This cap closes the open top of a pool robot's filter; owners lift the filter out by it, full and wet (30 N), then open it by finger. Datum: filter centre, pool floor under the robot; mm.

1. Filter frame: rim 270 × 64, corner radius 4.8, top at z 205. Its thin long walls need tying together. A moulding mark up to 0.8 high stands on a long side at x 42.
2. Barbs on both ends: underside z 180, |y| under 7, tip at |x| 137.5.
3. Two filter panels, 11 thick, stand inside the long walls, inner faces at y ±18.7; keep them upright.
4. A lid closes at z 240.5.
5. In the robot the cap lies between a flexible wall at y 36.1 (bearing at x ±40 and ±95) and fixed horns at y -36.1, x ±40. It passes on up to 90 N from wall to horns.
6. It must fit either way round.
7. 80,000 a year.

Spring clips that are bent at every cleaning suggest PP, moulded in one piece with the cap.

An 8 mm skirt goes outside the frame with 0.3 mm of play and ties its long walls. It is relieved at x ±42, so the moulding mark clears whichever way the cap goes on. Three wedges reach down between the panels and stand them up.

Each end has a clip, 2.5 mm thick, 36 mm wide at its root and 32 mm at its foot, with a window whose sill catches the barbs by 2 mm. Freeing it strains the root by 3 × 2.5 × 2 / (2 × 25²) = 1.2 %, easy for PP. The clip's foot flares out for a finger, which needs about 10 N.

Four ramped pads on each long side reach y ±35.9. They lead the cap in between wall and horns with 0.2 mm a side, then carry the wall's push across to the horns. A ribbon-like grip, 3.2 mm thick at its foot and 2.5 mm at its top, with a large opening, rises to z 240, just under the lid.

The model, in CadQuery:

```python
"""Filter cap."""

import math
import cadquery as cq

WALL = 2.5
DRAFT, LEAST_DRAFT = 0.6, 0.5
SLOPE, LEAST_SLOPE = (math.tan(math.radians(angle)) for angle in (DRAFT, LEAST_DRAFT))
SHUT_OFF = 3  # the lean of edges and steps along which a mould's halves shut on each other
GATE_RELIEF = 0.8  # room in a piece for the vestige of its neighbour's gate
END_Y = 124
RIM_Z = 100
INLET_Y = 88
BAY_WALL_YS = (END_Y - 0.8, END_Y + 3.3)  # the faces of a filter bay's outer wall at its foot
FILTER_X = 135
FILTER_Y = 32
FILTER_Z1 = 205
FILTER_WALL = 2.2
FILTER_GRIP_Z = 240
PANEL_T = 11
WINDOW_XS = (-84, 0, 84)
FILTER_GATE_X, FILTER_GATE_W = WINDOW_XS[2] / 2, 10  # the frame is gated over a mullion, where the cap's skirt is relieved
CAP_PLAY, CAP_SKIRT, CAP_WALL = 0.3, 8, 1.8
CLIP_Y = 18.5
CLIP_SLOT = 8
CLIP_Z = FILTER_Z1 - 25
CLIP_X = FILTER_X + CAP_PLAY
CLIP_PATH = ((CLIP_X, FILTER_Z1), (CLIP_X + 0.3, CLIP_Z - 4), (CLIP_X + 6, CLIP_Z - 14))  # its inner face, flared for a finger
HORN_X = 40
HORN_PAD_W = 8
WALL_PAD_X = 95
WALL_PAD_W = 2
PAD_RAMP = 5
PAD_PLAY = 0.2
PAD_Y = BAY_WALL_YS[0] + (FILTER_Z1 - RIM_Z) * LEAST_SLOPE - PAD_PLAY - INLET_Y


def whole(*half):
    """The corners of an outline that is symmetric about a = 0, from those of its right half."""
    return [*half, *((-a, b) for a, b in reversed(half))]


def block(a, b, z, depth, taper=DRAFT, r=0, x=0):
    """A block of half sizes a and b at height z, extruded up or down by the depth, its walls leaning inward by the taper."""
    sketch = cq.Sketch().rect(2 * a, 2 * b)
    if r:
        sketch = sketch.vertices().fillet(r)
    plane = cq.Plane(origin=(x, 0, z), xDir=(1, 0, 0), normal=(0, 0, math.copysign(1, depth)))
    return cq.Workplane(plane).placeSketch(sketch).extrude(abs(depth), taper=taper)


def round_frame(gap, z, depth, taper=DRAFT):
    """A block that stands off the frame's rounded outline by the gap."""
    return block(FILTER_X + gap, FILTER_Y + gap, z, depth, taper, 4.8 + gap)


def clip_window():
    """Runs down through the cap's top and the clip, to the sill that catches the frame's barbs."""
    height = 35
    lean = height * math.tan(math.radians(SHUT_OFF))
    x0, x1 = CLIP_X + 0.2, 200
    return block((x1 - x0) / 2 + lean, CLIP_SLOT - 0.3 + lean, CLIP_Z + height, -height, SHUT_OFF, x=(x0 + x1) / 2)


def cap_pad(x, width):
    """Stands out of the cap's skirt; its ramp leads it in between the bay's wall and a horn"""
    skirt, foot, top = FILTER_Y + CAP_PLAY + CAP_WALL - 0.3, FILTER_Z1 - CAP_SKIRT, FILTER_Z1 + FILTER_WALL
    side = (
        cq.Workplane("YZ", origin=(x - width, 0, 0))
        .polyline([(skirt, foot), (PAD_Y, foot + PAD_RAMP), (PAD_Y + 1, top), (skirt, top)])
        .close()
        .extrude(2 * width)
    )
    up, down = (block(width / 2, PAD_Y, FILTER_Z1, depth, x=x) for depth in (FILTER_WALL, -CAP_SKIRT))
    return side.intersect(up.union(down))


def make_filter_cap():
    """Its skirt ties the frame's walls together, and its wedges stand the panels up. A finger under each clip frees it with about 10 N."""
    top, panel = FILTER_Z1 + FILTER_WALL, FILTER_Y - FILTER_WALL - PANEL_T - 0.1
    foot = FILTER_Z1 - CAP_SKIRT

    # top and skirt
    cap = (
        round_frame(CAP_PLAY + CAP_WALL, FILTER_Z1, FILTER_WALL)
        .union(round_frame(CAP_PLAY + CAP_WALL, FILTER_Z1, -CAP_SKIRT))
        .cut(round_frame(CAP_PLAY + CAP_SKIRT * SLOPE, foot, CAP_SKIRT))
        .cut(round_frame(CAP_PLAY + 1.1, foot, 3, 20))
        .cut(block(FILTER_X + 9, CLIP_Y + 2, foot, CAP_SKIRT))
    )
    for x in (-FILTER_GATE_X, FILTER_GATE_X):
        cap = cap.cut(block(FILTER_GATE_W / 2 + 2, FILTER_Y + GATE_RELIEF + 0.2, foot, CAP_SKIRT, x=x))

    # pads
    for x, width in ((HORN_X, HORN_PAD_W), (WALL_PAD_X, WALL_PAD_W)):
        pads = cap_pad(x, width).mirror("XZ", union=True).mirror("YZ", union=True)
        cap = cap.union(pads)

    # clips
    clip = (
        cq.Workplane("XZ")
        .polyline([
            *CLIP_PATH,
            *((x + WALL, z) for x, z in CLIP_PATH[::-1]),
            (CLIP_X + WALL - 0.05, top),
            (CLIP_X, top),
        ])
        .close()
        .extrude(30, both=True)
        .intersect(block(200, CLIP_Y, FILTER_Z1 + 9, -60, SHUT_OFF))
    )
    window = clip_window()
    cap = cap.union(clip).union(clip.mirror("YZ"))
    cap = cap.cut(window).cut(window.mirror("YZ"))

    # wedges
    wedge = whole((panel - 6.5, FILTER_Z1 - 24), (panel - 0.1, FILTER_Z1 - 6), (panel, FILTER_Z1))
    for x in (-105, 0, 105):
        cap = cap.union(
            cq.Workplane("YZ", origin=(x - 1, 0, 0))
            .polyline(wedge)
            .close()
            .extrude(2)
            .intersect(block(0.9, 30, FILTER_Z1, -24, x=x))
        )

    # grip
    z0, z1 = FILTER_Z1 + 7, FILTER_GRIP_Z - 7
    grip_opening = (
        cq.Workplane("XY", origin=(0, 0, (z0 + z1) / 2))
        .box(96, 10, z1 - z0)
        .edges("|Y")
        .fillet(9)
    )
    grip = (
        cq.Workplane("XZ")
        .polyline(whole((112, FILTER_Z1 + 1), (98, FILTER_GRIP_Z)))
        .close()
        .extrude(2, both=True)
        .edges("|Y and >Z")
        .fillet(5)
        .cut(grip_opening)
        .intersect(block(120, 1.6, FILTER_Z1, 40))
    )
    return cap.union(grip)


result = make_filter_cap()
```
